On the shaft of a servo motor, this part drives a gear of 108 teeth, module 1.5, four times slower at 101.25 mm between centres, ahead of a reducer that divides any play by about 37. From the motor's face, the shaft has a shoulder at 10 mm, then a 19 mm seat with a 6 x 6 x 28 key and an M16 nut that clamps at 45, while the gear's teeth lie between 28 and 44. It runs in grease in a 47 mm bore, at up to 2,940 rpm and 14 N m in both directions, and 1,200 are needed a year.

A quarter of 108 gives 27 teeth, with a tip diameter of 43.5 mm in the 47 mm bore. At 14 N m the teeth carry 14 / 0.02025 = 690 N, only 29 MPa on 16 mm of width and the module, before the tooth's form factor. Strength is easy, so wear over many reversals chooses the material: 16MnCr5, hobbed and case-hardened.

The flanks stay as hobbed. The reducer divides their play by 37, so grinding them would buy nothing; each tooth is thinned by 0.08 mm for backlash. Only the bore is ground, for a true seat on the shaft.

The teeth are 18 mm wide and overlap the gear by 1 mm at each end. A 32 mm hub fills the rest of the 35 mm between shoulder and nut, and leaves 3.8 mm of steel over the broached keyway.

The part in FreeCAD (millimetres):

```python
"""Main pinion. z = 0 is the toothed end under the nut, 45 mm from the motor's face, and z rises toward the motor."""

import math

import FreeCAD as App
import Part
from FreeCAD import Vector

# Parallel key, DIN 6885
key_w = 6
key_h = 6
key_sunk = 3.5

# Spur gear, 20 degrees; its teeth stand on z = 0 and its hub rises above them.
module = 1.5
teeth = 27
w = 18
bore = 19
hub_d = 32
length = 35
backlash = 0.08

GEAR_EDGE = 0.3


def polar(r, angle):
    return Vector(r * math.cos(math.radians(angle)), r * math.sin(math.radians(angle)), 0)


def gear_teeth():
    """Involute teeth, the first on +x."""
    pitch, angle = module * teeth / 2, math.radians(20)
    base, root, tip = pitch * math.cos(angle), pitch - 1.25 * module, pitch + module
    middle = (base + tip) / 2

    def flank(r, tooth, side):
        roll = math.acos(min(base / r, 1))
        half = (math.pi * module / 2 - backlash) / (2 * pitch) + math.tan(angle) - angle - math.tan(roll) + roll
        return polar(r, tooth * 360 / teeth + side * math.degrees(half))

    edges = []
    for k in range(teeth):
        edges += [
            Part.LineSegment(flank(root, k, -1), flank(base, k, -1)).toShape(),
            Part.Arc(flank(base, k, -1), flank(middle, k, -1), flank(tip, k, -1)).toShape(),
            Part.Arc(flank(tip, k, -1), flank(tip, k, 0), flank(tip, k, 1)).toShape(),
            Part.Arc(flank(tip, k, 1), flank(middle, k, 1), flank(base, k, 1)).toShape(),
            Part.LineSegment(flank(base, k, 1), flank(root, k, 1)).toShape(),
            Part.LineSegment(flank(root, k, 1), flank(root, k + 1, -1)).toShape(),
        ]
    return Part.Face(Part.Wire(edges))


part = gear_teeth().extrude(Vector(0, 0, w))
hub = Part.makeCylinder(hub_d / 2, length - w, Vector(0, 0, w))
part = part.fuse(hub).removeSplitter()
part = part.cut(Part.makeCylinder(bore / 2, length))

# Both ends of the bore and the hub's outer rim
rims = [
    e for e in part.Edges
    if isinstance(e.Curve, Part.Circle)
    and len(e.Vertexes) == 1
    and (abs(e.CenterOfMass.z) < 1e-3 or abs(e.CenterOfMass.z - length) < 1e-3)
]
part = part.makeChamfer(GEAR_EDGE, rims)

keyway_reach = bore / 2 + key_h - key_sunk + 0.2
keyway = Part.makeBox(keyway_reach, key_w, length, Vector(0, -key_w / 2, 0))

result = part.cut(keyway)
Part.show(result)
```
